At the end of a drone's spray line, this part joins pipe to spray tip and houses the valve that stops dripping.

- Inlet on top, on the upright axis: G1/4 male fitting, thread 7 mm long, 17 mm hexagon.
- Outlet at the bottom, same axis: a spray tip with a 15 mm flange and a flat seal with a 7 mm hole. A cap with an M18 x 1.5 thread, 13 mm deep, holds them.
- Valve: soft 8 mm ball, pushed on its seat by a 6 mm spring behind a plug with a 30 mm knob. The plug has an M10 x 1 thread and a 17 mm shoulder over a 10 x 1.5 O-ring.
- The closed ball's centre lies 13.5 mm below that shoulder; it lifts 1.5 mm.
- The plug must come out by hand with the pipe in place.
- 0.8 L/min, up to 4 bar, pesticides.
- 400 a year.

Inlet and outlet share an axis, so the valve has to enter from the side. I slant it 30° below level: the ball then sits between the two passages, and the knob stands clear of pipe and tip.

The body is turned from acetal bar. A section this thick would sink if moulded, and 400 a year don't ask for it. The head is 38 mm across, for the valve, and a cone leads to a 22 mm stem. The cone's surface is square to the valve, so its drills start straight.

One milling set-up cuts the plug's face, O-ring groove, thread, 9 mm chamber and 3.5 mm seat bore, all on one axis. The chamber drill's own 118° point is the seat; the ball touches it on a 4.1 mm circle.

A 3 mm inlet, drilled 4.3 mm off centre, reaches the bore behind the seat. At 0.8 L/min it runs at 1.9 m/s, a loss of a few hundredths of a bar. A 5 mm outlet rises from the bottom into the chamber.

CAD program (CadQuery, mm):

```python
"""Nozzle body."""

import math
import cadquery as cq

THREAD_RELIEF = 3
PORT_D = 13.16
PORT_CORE = 11.8
HEAD_D, HEAD_H, NOZZLE_STEM_D, NOZZLE_L, VALVE_SLANT = 38, 30, 22, 86, 30
TIP_THREAD_D, TIP_PITCH, TIP_THREAD_L = 18, 1.5, 12
INLET_D, INLET_OFFSET, INLET_DEEP, OUTLET_D, OUTLET_DEEP = 3, 4.3, 25, 5, 54.5
PORT_DEEP, PORT_TAP = 13, 9
VALVE_Z = -28  # where the valve's axis crosses the nozzle's
VALVE_FACE = 14.5
VALVE_FACE_D = 18
VALVE_THREAD_D = 10
VALVE_THREAD_TO = 5
RUN_OUT_D, RUN_OUT_DEEP = 10.6, 2.8  # room for the plain part of the plug
CHAMBER_D, CHAMBER_TO, SEAT_D, SEAT_TO = 9, -1, 3.5, -7.5
ORING_GROOVE_D = 13.6
ORING_GROOVE_H = 1.15
DRILL_POINT = 118


def revolved(points):
    """A closed outline of (diameter, z) points, revolved about z."""
    return (
        cq.Workplane("XZ")
        .polyline([(d / 2, z) for d, z in points])
        .close()
        .revolve(360, (0, 0, 0), (0, 1, 0))
    )


def drill_point(d):
    return d / 2 / math.tan(math.radians(DRILL_POINT / 2))


def drilled(d, depth):
    """The room that a twist drill leaves, from z = 0 down."""
    return revolved([(0, 0), (d, 0), (d, -depth), (0, -depth - drill_point(d))])


HEAD_CONE_Z = -HEAD_H - (HEAD_D - NOZZLE_STEM_D) / 2 / math.tan(math.radians(VALVE_SLANT))
TIP_ROOT_D = TIP_THREAD_D - 1.6 * TIP_PITCH
NOZZLE_OUTSIDE = [
    (TIP_THREAD_D - 2, -NOZZLE_L),
    (TIP_THREAD_D, 1 - NOZZLE_L),
    (TIP_THREAD_D, TIP_THREAD_L - THREAD_RELIEF - NOZZLE_L),
    (TIP_ROOT_D, TIP_THREAD_L - THREAD_RELIEF - NOZZLE_L),
    (TIP_ROOT_D, TIP_THREAD_L - NOZZLE_L),
    (NOZZLE_STEM_D, TIP_THREAD_L - NOZZLE_L),
    (NOZZLE_STEM_D, HEAD_CONE_Z),
    (HEAD_D, -HEAD_H),
    (HEAD_D, -4),
    (HEAD_D - 8, 0),
]

inlet = drilled(INLET_D, INLET_DEEP).translate((-INLET_OFFSET, 0, 0))
outlet = (
    drilled(OUTLET_D, OUTLET_DEEP)
    .rotate((0, 0, 0), (1, 0, 0), 180)
    .translate((0, 0, -NOZZLE_L))
)

# drawn with z outward along the valve's axis; VALVE_FACE and the values named _TO are places on it
valve = (
    revolved([
        (0, VALVE_FACE + HEAD_D),
        (VALVE_FACE_D, VALVE_FACE + HEAD_D),
        (VALVE_FACE_D, VALVE_FACE),
        (ORING_GROOVE_D, VALVE_FACE),
        (ORING_GROOVE_D, VALVE_FACE - ORING_GROOVE_H),
        (RUN_OUT_D, VALVE_FACE - ORING_GROOVE_H),
        (RUN_OUT_D, VALVE_FACE - RUN_OUT_DEEP),
        (VALVE_THREAD_D, VALVE_FACE - RUN_OUT_DEEP),
        (VALVE_THREAD_D, VALVE_THREAD_TO),
        (CHAMBER_D, VALVE_THREAD_TO),
        (CHAMBER_D, CHAMBER_TO),
        (SEAT_D, CHAMBER_TO - drill_point(CHAMBER_D - SEAT_D)),
        (SEAT_D, SEAT_TO),
        (0, SEAT_TO - drill_point(SEAT_D)),
    ])
    .rotate((0, 0, 0), (0, 1, 0), 90 + VALVE_SLANT)
    .translate((0, 0, VALVE_Z))
)

result = (
    revolved([(0, -NOZZLE_L), *NOZZLE_OUTSIDE, (0, 0)])
    .faces(">Z")
    .workplane(origin=(0, 0, 0))
    .cboreHole(PORT_CORE, PORT_D, PORT_TAP, PORT_DEEP)
    .cut(inlet)
    .cut(outlet)
    .cut(valve)
)
```
